- Joins two loop grips and a switch housing to the steering arm of a walk-behind truck. 20 a year.
- Datum: the arm's fold axis; z up the arm, x sideways, y toward the truck.
- Arm: a steel channel ending at z = 198, 74.5 mm wide inside, open at the rear. Its web's inner face is at y = -27.2, its rear edges at y = 28. Two M5 screws cross it at x = ±21, z = 184.
- Switch housing: sits on top at z = 354, outline 84 x 62 mm, with a spigot of 73.6 x 51.6 mm, 20 mm long.
- Grips: 28 mm tubes, their lower ends entering from both sides at z = 262 as far as x = ±74, each held by an M5 screw at x = ±112. Their upper ends enter the switch housing at z = 374. The loops reach out to x = ±186 at the tube's centre line.
- Cables for switches and throttle run up the middle.
- A hand may pull one grip in y with 400 N.

This piece has sockets from both sides, a hollow from above and a spigot below. A mould for that needs slides and wouldn't pay at 20 a year, so it is printed in PA12 powder, which needs no draft.

The body continues the arm's 84 mm width with 5 mm walls, and takes the housing's spigot in a hollow of 74 x 52 mm. Below, a spigot reaches 26 mm into the channel with 0.4 mm of play on each side. A 24 x 40 mm passage leads the cables through it.

Tapered wings, 38 mm thick, carry the grips in 28.5 mm sockets 58 mm deep. Pockets in the wings leave a 5 mm floor. There the wing's own section is weakest: 400 N × 120 mm on the remaining 36 x 38 mm gives about 5.5 MPa, even if the lower tube end takes everything. The body's 5 mm side walls, on which the wings end, bear more: 400 N × 144 mm goes into the front and rear walls, 57 mm apart, as a pair of forces of about 1,010 N. At a lever of 10.5 mm these bend a strip of side wall 129 mm high and 5 mm thick to about 20 MPa. Printed PA12 breaks at about 45 MPa, so the walls hold with a factor of about 2; they must not be made thinner. The wings' edges have 3 mm chamfers for the hand.

CAD program (build123d, mm):

```python
"""Tiller head."""

from build123d import *

STRIP = 4.76
CLEAR = {3: 3.4, 4: 4.5, 5: 5.5, 6: 6.6, 8: 9, 10: 11, 12: 13.5, 16: 17.5}
SIDES = (-1, 1)


def pair(u, v):
    return [(-u, v), (u, v)]


ARM_HALF = 42
ARM_FRONT = -32
ARM_BACK = 28
ARM_L = 198
STEM_Z = 172
GRIP_D = 28
GRIP_R = 56
GRIP_X = 130
GRIP_Z = 374
HEAD_Y, CAP_Z = (ARM_FRONT, ARM_BACK + 2), 354
STEM_BOLTS = pair(21, 184)
GRIP_BOLTS = pair(112, GRIP_Z - 2 * GRIP_R)
AXES = {"x": (1, 0, 0), "y": (0, 1, 0), "z": (0, 0, 1)}
CUT = Mode.SUBTRACT


def spot(axis, along, at):
    """The point that lies so far along an axis; at holds its other two coordinates, in order."""
    point = list(at)
    point.insert("xyz".index(axis), along)
    return tuple(point)


def block(x, y, z, r=0, along=Axis.Z, mode=Mode.ADD):
    """A box between pairs of coordinates; a single number is a size about zero. Edges along one axis are rounded."""
    x, y, z = (sorted(v) if isinstance(v, tuple) else (-v / 2, v / 2) for v in (x, y, z))
    solid = Solid.make_box(x[1] - x[0], y[1] - y[0], z[1] - z[0], Plane((x[0], y[0], z[0])))
    add(solid.fillet(r, solid.edges().filter_by(along)) if r else solid, mode=mode)


def rounds(d, axis, span, at=((0, 0),), mode=Mode.ADD):
    """Cylinders along an axis."""
    low, high = sorted(span)
    add([Solid.make_cylinder(d / 2, high - low, Plane(spot(axis, low, p), z_dir=AXES[axis])) for p in at], mode=mode)


def holes(d, axis, span, at=((0, 0),)):
    rounds(d, axis, span, at, CUT)


def outline(points):
    """A face through (u, v) corners; a third number rounds that corner."""
    face = Face(Wire.make_polygon([p[:2] for p in points]))
    for u, v, r in (p for p in points if len(p) > 2 and p[2]):
        face = face.fillet_2d(r, [min(face.vertices(), key=lambda c: (c.X - u) ** 2 + (c.Y - v) ** 2)])
    return face if face.normal_at().Z > 0 else -face


def mirrored(points):
    """A half outline, continued by its mirror image about u = 0."""
    return points + [(-p[0], *p[1:]) for p in reversed(points)]


def prism(face, axis, span, mode=Mode.ADD):
    """A face extruded along an axis; it is drawn in the other two coordinates, in order."""
    plane = {"x": Plane.YZ.offset(span[0]), "y": Plane.XZ.offset(-span[0]), "z": Plane.XY.offset(span[0])}[axis]
    extrude(plane * face, span[1] - span[0], dir=AXES[axis], mode=mode)


def head_room(inset, span, mode=Mode.ADD):
    """The hollow of the tiller's head, or a spigot that fits it."""
    block(2 * (ARM_HALF - 5 - inset), (HEAD_Y[0] + 5 + inset, HEAD_Y[1] - 5 - inset), span, 5, mode=mode)


low_grip = GRIP_Z - 2 * GRIP_R
with BuildPart() as part:
    prism(outline(mirrored([(20, ARM_L + 4), (GRIP_X, low_grip - 24, 10), (GRIP_X, low_grip + 22, 10), (20, CAP_Z - 2)])), "y", (-19, 19))
    chamfer(part.edges().filter_by(Plane.XZ), 3)
    block(2 * ARM_HALF, HEAD_Y, (ARM_L + 0.3, CAP_Z), 10)
    block(2 * (ARM_HALF - STRIP - 0.4), (ARM_FRONT + STRIP, ARM_BACK), (STEM_Z, ARM_L + 1), 7)
    head_room(0, (ARM_L + 6, CAP_Z), CUT)
    block(24, (-20, 20), (STEM_Z, ARM_L + 6), 4, mode=CUT)
    for side in SIDES:
        holes(GRIP_D + 0.5, "x", (side * 72, side * GRIP_X), [(0, low_grip)])
        block((side * 47, side * 66), (-14, 19), (235, 305), 4, Axis.Y, CUT)
    holes(CLEAR[5], "y", (ARM_FRONT, ARM_BACK), STEM_BOLTS + GRIP_BOLTS)

result = part.part
```
